The driver of a lawn tractor sets the cutting height with a flat steel lever, and its bare end needs a comfortable grip. The lever is 25 mm wide and 5 mm thick, with 4 mm corner radii at its end, and its last 80 mm are free for the hand. In use it is pulled with up to 150 N along its swing and pushed sideways with about 60 N. The grip must not turn or creep off in rain and sun, and it should need no tools or extra parts to fit. 20,000 a year.

EPDM rubber stands sun and rain, feels warm, and can hold itself on by stretch. The grip is compression moulded in one piece.

Its bore is 24.2 × 4.6 mm, so the lever stretches it by 0.8 mm in width and 0.4 mm in thickness. The flat bore also stops it from turning. It is 80 mm deep, which covers all of the free end, and 5 mm of rubber closes the tip over the steel edge.

Outside it is 38 × 20 mm at the mouth, with 9 mm corners, and it tapers by 1° so that it leaves the mould. That puts 5 to 7 mm of rubber between the lever's edges and the hand. The tip is rounded to 6 mm. Whether the stretch alone holds it on when wet still has to be tried.

The part in FreeCAD (millimetres):

```python
"""Lever grip."""

import math

import FreeCAD as App
import Part
from FreeCAD import Vector

LEVER_W = 25
LENGTH = 85

UP = Vector(0, 0, 1)

# A grip, closed at its far end
inset = LENGTH * math.tan(math.radians(1))
x, y = 38 / 2, 20 / 2
cx, cy = x - 9, y - 9  # corner axes

across = Part.Face(Part.makePolygon([
    Vector(-cx, -y, 0),
    Vector(-cx, y, 0),
    Vector(-cx, y - inset, LENGTH),
    Vector(-cx, -y + inset, LENGTH),
    Vector(-cx, -y, 0),
])).extrude(Vector(2 * cx, 0, 0))

along = Part.Face(Part.makePolygon([
    Vector(-x, -cy, 0),
    Vector(x, -cy, 0),
    Vector(x - inset, -cy, LENGTH),
    Vector(-x + inset, -cy, LENGTH),
    Vector(-x, -cy, 0),
])).extrude(Vector(0, 2 * cy, 0))

corners = []
for px, py, angle in [(cx, cy, 0), (-cx, cy, 90), (-cx, -cy, 180), (cx, -cy, 270)]:
    centre = Vector(px, py, 0)
    corner = Part.makeCone(9, 9 - inset, LENGTH, centre, UP, 90)
    corner.rotate(centre, UP, angle)
    corners.append(corner)

grip = across.multiFuse([along] + corners).removeSplitter()
top = max(grip.Faces, key=lambda f: f.CenterOfMass.z)
grip = grip.makeFillet(6, top.Edges)

bore_w = LEVER_W - 2 * 0.4
bore_t = 2 * 2.3
bore = Part.makeBox(bore_w, bore_t, LENGTH - 4, Vector(-bore_w / 2, -bore_t / 2, -1))

result = grip.cut(bore)
Part.show(result)
```
